- 20,000 a year of a push-in piece that lets a tap's wide spout feed small tubing.
- Datum: the spout's lower end face, 16.7 mm across, with an 18.5 mm bead just above.
- Spout bore, going up: 13 mm at the mouth, narrowing to 12.15 mm at 8.5 mm, then 12.3 mm from 9.8 to 11 mm, then narrowing again.
- Tubing of 6.4 mm or 7.9 mm bore is pushed on from below by hand.
- It must seal against about 3.5 kPa, and stay in under the weight of a short hose.
- Fingers push it in and pull it out with no more than 60 N, many times, often wet.
- Water, buffers, 70% ethanol, dilute bleach; 4 to 60 °C. No separate seal to lose.

The spout's bore has a waist with a wider place behind it, so the piece can seal and latch with one feature. A ring near the end of the shank is 12.5 mm in diameter. It is forced through the 12.15 mm waist and then sits in the 12.3 mm recess with 0.2 mm of grip.

The shank's wall is only about 0.8 mm there, and HDPE is soft, so the end springs. The push is estimated at just under 50 N, to be tested. Below the ring the shank has 0.2 mm of play.

A 19 mm square tab, 2 mm thick, stops on the spout's face and gives wet fingers a hold. Under it two steps fall toward the tip: up to 9.0 mm for the larger tubing and 7.4 mm for the smaller, stretching them by 14 and 16%.

It is injection moulded and parted at the tab. The core pin draws first, so the ring can spring inward and strip. The bore narrows to 4.2 mm at the tip, which limits the flow.

The model, in CadQuery:

```python
"""Adapter."""

import cadquery as cq

SOCKET_D = 13
WAIST_D = 12.15
WAIST_Z = 8.5
RECESS_D = 12.3
TAB, TAB_T, TIP_Z = 19, 2, -23
SHANK_L, SHANK_WALL, SHANK_PLAY = 10.5, 0.8, 0.2
SEAL_GRIP = 0.2  # the ring on the shank's springy end is so much larger than the recess


def adapter_bore():
    """Narrows toward the tip"""
    bore = (WAIST_D - SHANK_PLAY) / 2 - SHANK_WALL
    return (
        cq.Workplane("XZ")
        .polyline([(0, TIP_Z), (2.1, TIP_Z), (2.8, -TAB_T), (bore - 0.15, 1), (bore, SHANK_L), (0, SHANK_L)])
        .close()
        .revolve(360, (0, 0, 0), (0, 1, 0))
    )


root, waist, seal = (SOCKET_D - SHANK_PLAY) / 2, (WAIST_D - SHANK_PLAY) / 2, (RECESS_D + SEAL_GRIP) / 2
tab = cq.Workplane("XY").rect(TAB, TAB).extrude(-TAB_T).edges("|Z").fillet(2)
shank = (
    cq.Workplane("XZ")
    .polyline([
        (0, TIP_Z), (3.1, TIP_Z), (3.6, TIP_Z + 4), (3.7, TIP_Z + 8),  # for tubing of 1/4 in bore
        (4.2, TIP_Z + 9), (4.35, TIP_Z + 14), (4.5, -TAB_T),  # for tubing of 5/16 in bore
        (root, -TAB_T), (root, 0), (waist, WAIST_Z - 1),
        (waist, SHANK_L - 1.5), (seal, SHANK_L - 0.6), (seal, SHANK_L - 0.3), (waist + 0.1, SHANK_L), (0, SHANK_L),
    ])
    .close()
    .revolve(360, (0, 0, 0), (0, 1, 0))
)

result = tab.union(shank).cut(adapter_bore())
```
